A toy robot has two posable arms, left and right, and this part is the rounded outer half of an arm with its shoulder and hand; 300,000 a year serve 150,000 indoor robots. Its open side is closed by a flat plate 2.4 mm thick, and from a datum where the shoulder axis meets that plate's outer face, the plate carries a round spigot 12.8 mm across and 2.2 mm high on the axis, whose upper 1.5 mm narrow to 10.4 mm across at the top, and a prop socket's box, 13 x 16 mm and 3.8 mm high, centred 34 mm along the arm. Above and below the box, a rib 1.2 mm thick and 1 mm high reaches out to 9.7 mm from the arm's middle line, and locates the hand from inside. Under the middle of the shell's rim the plate carries the weld's energy directors, ridges 0.5 mm wide, 0.35 mm high and 2.5 mm long. A child may pull the hand outward with 67 N at 34 mm from the axis, and the room ends 50 mm ahead of the axis and 15 mm out from the plate.

With 300,000 a year, one mould for both sides is worth having. The arm is therefore the same above and below its length, and the same piece fits left and right.

It is an ABS injection moulding, 1.8 mm thick, hollow and open along one flat face, so it draws straight off its core. The flat rim is welded to the plate by ultrasound. That closes the section, which then resists the 67 N pull better than an open shell, and it leaves no screws in sight.

The hand is 23.6 mm high and bulges 9.8 mm, enough to clear the socket's box. The arm ends 44.5 mm ahead of the axis. Fingers, knuckles, wrist and cuff are lines 0.8 mm wide and 0.35 mm deep, so the wall under them stays near 1.45 mm; the finger joints are a step of 0.2 mm.

The model, in build123d:

```python
"""Arm shell."""

import math
from bisect import bisect
from functools import cache
from itertools import accumulate
from build123d import *

ETCH = 0.35
ARM_WALL = 1.8
BALL_R = 8.4
BALL_H = 6.5
ARM = [(0, 6, -4.4, 4.4, 0, 0.6, 0.6, 0.6), (10, 6.7, -5.2, 5.2, 0, 0.6, 0.6, 0.6), (18, 8.3, -6.5, 6.5, 0, 0.62, 0.62, 0.62),
       (23, 9.5, -8, 8, 0, 0.65, 0.65, 0.65), (26, 8.3, -6.8, 6.8, 0, 0.65, 0.65, 0.65), (33, 7.5, -6, 6, 0, 0.65, 0.65, 0.65)]
FIST = [(24.5, 5, -3.5, 3.5, 0, 0.6, 0.6, 0.6), (25.5, 9, -7, 7, 0, 0.68, 0.68, 0.68), (30, 11.8, -9.8, 9.8, 0, 0.7, 0.7, 0.7),
        (38, 11.8, -9.8, 9.8, 0, 0.7, 0.7, 0.7), (43.5, 9.8, -7, 7, 0, 0.7, 0.7, 0.7), (44.5, 6, -3, 3, 0, 0.7, 0.7, 0.7)]
KNUCKLE_AT, FINGER, FINGER_JOINT, CUFF_AT, WRIST_AT = 40, 4, 3.5, 19.5, 28.5
CUT = Mode.SUBTRACT


def block(x0, x1, y0, y1, z0, z1):
    return Solid.make_box(abs(x1 - x0), abs(y1 - y0), abs(z1 - z0), Plane((min(x0, x1), min(y0, y1), min(z0, z1))))


def faired(rows):
    """Close rows on a fair curve: the corners between the given rows are cut again and again."""
    for _ in range(6):
        cuts = [[a + (b - a) * t for a, b in zip(p, q)] for p, q in zip(rows, rows[1:]) for t in (0.25, 0.75)]
        rows = [rows[0], *cuts[1:-1], rows[-1]]
    return rows


def section(z, half, front, back, widest, flank, face, rear, middle=0):
    """One level of a body: two curves from the back to the front, and their mirror images."""
    quarters = [[(0, back), (rear * half, back), (half, widest + rear * (back - widest)), (half, widest)],
                [(half, widest), (half, widest + flank * (front - widest)), (face * half, front), (0, front)]]
    side = Wire([Edge.make_bezier(*((x, y, z) for x, y in poles)) for poles in quarters])
    points = [side.position_at(k / 12) for k in range(13)]
    points += [Vector(-p.X, p.Y, z) for p in points[-2:0:-1]]
    start = 19 if middle else 0  # a body beside the middle closes on its inner side
    points = [p + Vector(middle, 0, 0) for p in points[start:] + points[:start]]
    return Wire([Edge.make_spline(points, periodic=True, parameters=list(range(25)))])


def lofted(rows, depth=0.0, count=24):
    """The smooth solid through the rows, or the one that lies so deep under its skin."""
    fine = faired(rows)
    low, high = fine[0][0], fine[-1][0]
    run = [0, *accumulate(math.dist(a[:3], b[:3]) for a, b in zip(fine, fine[1:]))]
    sections = []
    for k in range(count):
        row = fine[bisect(run, run[-1] * k / (count - 1) + 1e-9) - 1]
        if depth:
            z = low + depth + (row[0] - low) * (1 - 2 * depth / (high - low))
            near = [(r, math.sqrt(max(depth**2 - (r[0] - z) ** 2, 0))) for r in fine if abs(r[0] - z) <= depth + 1e-6]
            row = [z, min(r[1] - d for r, d in near), max(r[2] + d for r, d in near), min(r[3] - d for r, d in near), *row[4:]]
        sections.append(section(*row))
    return Solid.make_loft(sections)


def ovoid(centre, radii, grow=0.0):
    x, y, z = (r + grow for r in radii)
    ball = Solid.make_sphere(1).rotate(Axis.Z, 90)
    return ball.transform_geometry(Matrix([[x, 0, 0, centre[0]], [0, y, 0, centre[1]], [0, 0, z, centre[2]]]))


ALONG_ARM = Plane((0, 0, 0), (0, 1, 0), (1, 0, 0)).location


@cache
def arm_body(depth=0.0):
    """Shoulder ball, arm and fist, whole on both sides of the parting: x along the arm, z outward."""
    ball = ovoid((0, 0, 0), (BALL_R, BALL_R, BALL_H), -depth)
    return ball.fuse(ALONG_ARM * lofted(ARM, depth, 14), ALONG_ARM * lofted(FIST, depth, 16))


with BuildPart() as shell:
    add(arm_body())
    # Knuckles, and the gaps between the fingers
    marks = block(KNUCKLE_AT - 0.4, KNUCKLE_AT + 0.4, -15, 15, 0.8, 15).fuse(*(block(KNUCKLE_AT, 50, k * FINGER - 0.4, k * FINGER + 0.4, -1, 15) for k in (-1, 0, 1)))
    add(marks.fuse(block(WRIST_AT - 0.4, WRIST_AT + 0.4, -15, 15, 0.8, 15)).cut(ALONG_ARM * lofted(FIST, ETCH, 16)), mode=CUT)
    # The step of the fingers' joints, and the seam of the cuff
    add(block(KNUCKLE_AT, 50, -15, 15, FINGER_JOINT, 15).cut(ALONG_ARM * lofted(FIST, 0.2, 16)), mode=CUT)
    add(block(CUFF_AT - 0.4, CUFF_AT + 0.4, -15, 15, 0.8, 15).cut(ALONG_ARM * lofted(ARM, ETCH, 14)), mode=CUT)
    add(block(-20, 60, -20, 20, -20, 0), mode=CUT)
    add(arm_body(ARM_WALL), mode=CUT)

result = shell.part
```
